The deck carries a toy truck's rear body and plugs onto two robot legs, which are the chassis. It comes off by hand and goes back many times. x rearward from the front axle, y from the centre, z up, in mm.

- Shins: flat tops at z 39.6, x 51–94, and on to x 102.8 within y ±17; lower steps beside the heels.
- Each shin has slots at x 64 and 89 for a plug 6 square, y 9.15–15.15, with 13 of depth. Beside each slot a springy blade can be hooked from below at z 32, ahead of the front slot and behind the rear one.
- Thighs: top at z 34.2, x 23–46.4.
- Cab: ends at x 14.8.
- Rear body: sits at z 48.6. Behind x 100–102 its rim reaches down round the deck to z 42, with room inside to x 107.2 and y ±29.3. Two screws from below at x 49.5 and 80, y 0, 6.5 diameter, flange 13.6; their heads bear at z 46.8.
- 110 N pressed down; 1.5 N when the toy is lifted by it. 60,000 a year.

Pressing down and pulling up take separate paths. Downward, four 5 mm feet stand on the shins and a central rest reaches down to the thighs, so the deck cannot pitch. If the feet alone took the 110 N, they would bear 110 / 79 mm² = 1.4 MPa.

Upward, four 6 mm square studs hold it. They are pointed, to find their slots, and each has a 0.65 mm barb. The front pair's barbs face forward and the rear pair's back, so the blades' side forces cancel and sliding the deck one way cannot free it.

The body hides the top, so the deck is an open tray with 1.8 mm walls and 1.2 mm ribs. The tail's back face runs straight from x 104.6 at the top to x 105.5 at z 35, and all the side panels stand 0.7 mm proud, which keeps the tail wall and the panelled walls to about 2.7 mm at most. A tail that swelled to x 106.9, to cover the tail plate, would be 4.0 mm thick at z 39.3, and rearmost panels 1.3 mm proud would make the side wall 3.2 mm; both would show sink marks. The tail plate, from z 36 down, is only about 2 mm thick and stands out behind the tail wall; its top is a ledge 1.3 mm wide. It is moulded in ABS and drawn along z. Each barb is formed through a window in the floor, which spares further slides; the two that there are shape the panelled sides. The screws sit in wells 14.8 mm wide.

The part in FreeCAD (millimetres):

```python
"""Deck."""

import math
import FreeCAD as App
import Part
from FreeCAD import Vector

WALL = 1.8
DRAFT = 1.0  # degrees
FINE_DRAFT = 0.6  # degrees, on deep faces and ribs
PLAY = 0.3  # between pieces that pass each other
RIB = 1.2
THREAD_BORE = 7.0
HIP = (6.0, 23.0)
THIGH_HALF = 11.2
SHIN_SPLIT = 9.0
SOLE = 102.8
SHIN_TOP = 39.6
FOOT_HALF = 17.0  # the heels reach so far out from the centre
DECK_STUDS = {"front": (64, -1), "tail": (89, 1)}  # x, and the way that the barb faces
STUD_W, STUD_INNER, STUD_TIP, STUD_LEAD = 6.0, SHIN_SPLIT + 0.15, 27.6, 1.5
STUD_BARB = 0.65
BARB_INNER = 12.7
CATCH_UNDER = 32.0
DECK_RESTS = [(54.5, 13), (97, 13)]
DECK_RIB_Y = 21.5
THIGH_REST, THIGH_TOP = [(23.5, -8.5, 2), (30.5, -8.5, 2), (30.5, 8.5, 2), (23.5, 8.5, 2)], HIP[1] + THIGH_HALF
DECK_HALF, DECK_TOP, DECK_UNDER = 29.0, 48.6, SHIN_TOP + PLAY
DECK_SIDE = [(17.9, DECK_TOP), (18.6, 44.5, 8), (20.9, DECK_UNDER), (94.9, DECK_UNDER), (99.9, 35), (105.5, 35), (104.6, DECK_TOP)]
DECK_PLAN = [(10, -DECK_HALF), (105, -DECK_HALF), (108, -26.2), (108, 26.2), (105, DECK_HALF), (10, DECK_HALF)]
DECK_HOLLOW = [(19.7, 50), (20.3, 45), (22, DECK_UNDER + WALL), (95.6, DECK_UNDER + WALL), (100.6, 36.8), (102.8, 36.8), (103.1, 50)]
TAIL_HALF, TAIL_BACK, TAIL_FOOT = 27.2, 106.7, 25.3
PANEL_FOOT, PANEL_TOP, PANEL_PROUD = DECK_UNDER + 0.1, 44.9, 0.7
DECK_PANELS = [[(26.6, PANEL_FOOT), (40.3, PANEL_FOOT), (37.4, PANEL_TOP), (29.4, PANEL_TOP)],
               [(47.6, PANEL_FOOT), (63.3, PANEL_FOOT), (59.8, PANEL_TOP), (50.5, PANEL_TOP)],
               [(74.6, PANEL_FOOT), (94.95, PANEL_FOOT), (99.95, 35.1), (102.6, 35.1), (102.6, 39.5), (100.2, 45.3), (77.7, 45.3)]]
BODY_SCREWS = (49.5, 80)
BODY_WELL_D = 14.8


def taper(depth, degrees):
    return depth * math.tan(math.radians(degrees))


def spot(axis, u, v, level):
    return Vector(u, level, v) if axis == "Y" else Vector(u, v, level)


def rect(u0, u1, v0, v1, r=0):
    return [(u0, v0, r), (u1, v0, r), (u1, v1, r), (u0, v1, r)]


def outline(axis, level, corners, inset=0):
    """The wire through the corners, its sides moved in by inset and its corners rounded."""
    points = [Vector(c[0], c[1], 0) for c in corners]
    sense = math.copysign(1, sum(a.cross(b).z for a, b in zip(points, points[1:] + points[:1])))
    runs = []
    for k, corner in enumerate(corners):
        come, go = (points[k] - points[k - 1]).normalize(), (points[(k + 1) % len(points)] - points[k]).normalize()
        turn = math.atan2(come.cross(go).z * sense, come.dot(go))
        inward = Vector(0, 0, sense).cross(come + go).normalize()
        tip = points[k] + inward * (inset / math.cos(turn / 2))
        radius = corner[2] - inset * math.copysign(1, turn) if len(corner) > 2 and corner[2] else 0
        reach, sag = radius * math.tan(abs(turn) / 2), math.copysign(radius * (1 / math.cos(turn / 2) - 1), turn)
        run = [tip - come * reach, tip + inward * sag, tip + go * reach] if radius > 0.15 else [tip]
        runs.append([spot(axis, p.x, p.y, level) for p in run])
    edges = []
    for before, run in zip(runs[-1:] + runs, runs):
        edges.append(Part.LineSegment(before[-1], run[0]).toShape())
        if len(run) > 1:
            edges.append(Part.Arc(*run).toShape())
    return Part.Wire(edges)


def prism(axis, corners, start, end, slope=DRAFT, inset=0, bevel=0, edge=0):
    """An outline extruded along an axis from start to end, narrowing by its draft, with the far edges bevelled or rounded."""
    foot = outline(axis, start, corners, inset)
    if slope:
        head = outline(axis, end, corners, inset + taper(abs(end - start), slope))
        solid = Part.makeLoft([foot, head], True, True)
    else:
        solid = Part.Face(foot).extrude(spot(axis, 0, 0, end - start))
    along = spot(axis, 0, 0, 1)
    far = [e for e in solid.Edges if abs(e.CenterOfMass.dot(along) - end) < 1e-4]
    if bevel:
        solid = solid.makeChamfer(bevel, far)
    if edge:
        solid = solid.makeFillet(edge, far)
    return solid


def rod(at, d, start, end, slope=DRAFT):
    """A round upright pin that narrows from start to end."""
    length, foot, way = abs(end - start), Vector(at[0], at[1], start), Vector(0, 0, math.copysign(1, end - start))
    if slope:
        return Part.makeCone(d / 2, d / 2 - taper(length, slope), length, foot, way)
    return Part.makeCylinder(d / 2, length, foot, way)


def both(solid):
    return [solid, solid.mirror(Vector(0, 0, 0), Vector(0, 1, 0))]


def deck_room():
    return prism("Y", DECK_HOLLOW, -DECK_HALF, DECK_HALF, 0).common(prism("Z", rect(0, 120, WALL - DECK_HALF, DECK_HALF - WALL), 50, 30))


def heel_way():
    """The recess for the heels in the deck's underside"""
    return prism("Z", rect(90, SOLE + PLAY + 0.05, -FOOT_HALF - 0.5, FOOT_HALF + 0.5), 34, DECK_UNDER, FINE_DRAFT)


def stud_plan(x):
    return rect(x - STUD_W / 2, x + STUD_W / 2, STUD_INNER, STUD_INNER + STUD_W)


def barb_windows():
    """The barb of each stud is formed through a window in the deck's floor"""
    windows = []
    for x, way in DECK_STUDS.values():
        side = [(2.4, DECK_UNDER + 3), (2.2, CATCH_UNDER - 1.2), (STUD_BARB, CATCH_UNDER - 1.2), (STUD_BARB, CATCH_UNDER + 0.2 - STUD_BARB), (-0.1, CATCH_UNDER + 0.3), (-0.25, DECK_UNDER + 3)]
        window = prism("Y", [(x + way * (STUD_W / 2 + out), z) for out, z in side], 0, 20, 0)
        windows += both(window.common(prism("Z", rect(0, 120, BARB_INNER, STUD_INNER + STUD_W + 0.2), STUD_TIP, DECK_TOP, -FINE_DRAFT)))
    return windows


def deck_hollows():
    """Inside the rest and the studs, open to the tray"""
    studs = [core for x, _ in DECK_STUDS.values() for core in both(prism("Z", stud_plan(x), DECK_UNDER + 3, STUD_TIP + 2.2, FINE_DRAFT, 1.6))]
    return [prism("Z", THIGH_REST, DECK_UNDER + 3, THIGH_TOP + 1.5, inset=1.5), *studs]


deck = prism("Y", DECK_SIDE, -DECK_HALF - 1, DECK_HALF + 1, 0)
deck = deck.common(prism("Z", DECK_PLAN, 30, 50, 0))
# The tail plate stands out behind the tail wall, so that the wall stays thin enough not to sink
deck = deck.fuse(prism("Z", rect(SOLE + PLAY, TAIL_BACK, -TAIL_HALF, TAIL_HALF, 0.8), 36, TAIL_FOOT, edge=0.5)).removeSplitter()
for panel in DECK_PANELS:
    deck = deck.fuse(both(prism("Y", panel, DECK_HALF, DECK_HALF + PANEL_PROUD, 0, bevel=0.45))).removeSplitter()
room = deck_room()
deck = deck.cut(room)
deck = deck.fuse(prism("Z", rect(92, SOLE + 2, -FOOT_HALF - 2.4, FOOT_HALF + 2.4), 35, DECK_UNDER + WALL).common(room)).removeSplitter()
deck = deck.cut(heel_way())
# The tail plate is thinned from the front, so that it clears the heels as it comes down
deck = deck.cut(prism("Z", rect(SOLE - 1, TAIL_BACK - WALL - 0.1, WALL - TAIL_HALF, TAIL_HALF - WALL), TAIL_FOOT, 34, inset=0.2))
# Ribs along the tray and across it through the wells; rests on both ends of the shins, and on the thighs
ribs = [rect(0, 120, y - RIB / 2, y + RIB / 2) for y in (-DECK_RIB_Y, DECK_RIB_Y)] + [rect(x - RIB / 2, x + RIB / 2, -40, 40) for x in BODY_SCREWS]
for rib in ribs:
    deck = deck.fuse(prism("Z", rib, DECK_TOP - 0.6, 30, -FINE_DRAFT).common(room)).removeSplitter()
for at in DECK_RESTS:
    deck = deck.fuse(both(rod(at, 5, DECK_UNDER, SHIN_TOP, 0))).removeSplitter()
deck = deck.fuse(prism("Z", THIGH_REST, DECK_UNDER + 1, THIGH_TOP, edge=0.5)).removeSplitter()
# Four stout, pointed studs go into the shins; the barbs of the front pair face forward, and those of the tail pair back
for x, way in DECK_STUDS.values():
    deck = deck.fuse(both(prism("Z", stud_plan(x), DECK_UNDER + 1, STUD_TIP, FINE_DRAFT, bevel=STUD_LEAD))).removeSplitter()
    barb = [(-0.5, CATCH_UNDER + 0.5), (STUD_BARB, CATCH_UNDER + 0.5), (STUD_BARB, CATCH_UNDER - 0.9), (-0.5, STUD_TIP + STUD_LEAD - 0.2)]
    barb_side = [(x + way * (STUD_W / 2 + out), z) for out, z in barb]
    deck = deck.fuse(both(prism("Y", barb_side, BARB_INNER, STUD_INNER + STUD_W - 0.2, 0))).removeSplitter()
deck = deck.cut(barb_windows() + deck_hollows())
# Wells for the two play screws, which are driven from below
for x in BODY_SCREWS:
    deck = deck.fuse(rod((x, 0), BODY_WELL_D + 2 * WALL, DECK_UNDER + 1, DECK_TOP)).removeSplitter()
    deck = deck.cut(rod((x, 0), BODY_WELL_D, DECK_UNDER, DECK_TOP - WALL))
    deck = deck.cut(rod((x, 0), THREAD_BORE, DECK_UNDER, DECK_TOP, 0))

result = deck.removeSplitter()
Part.show(result)
```
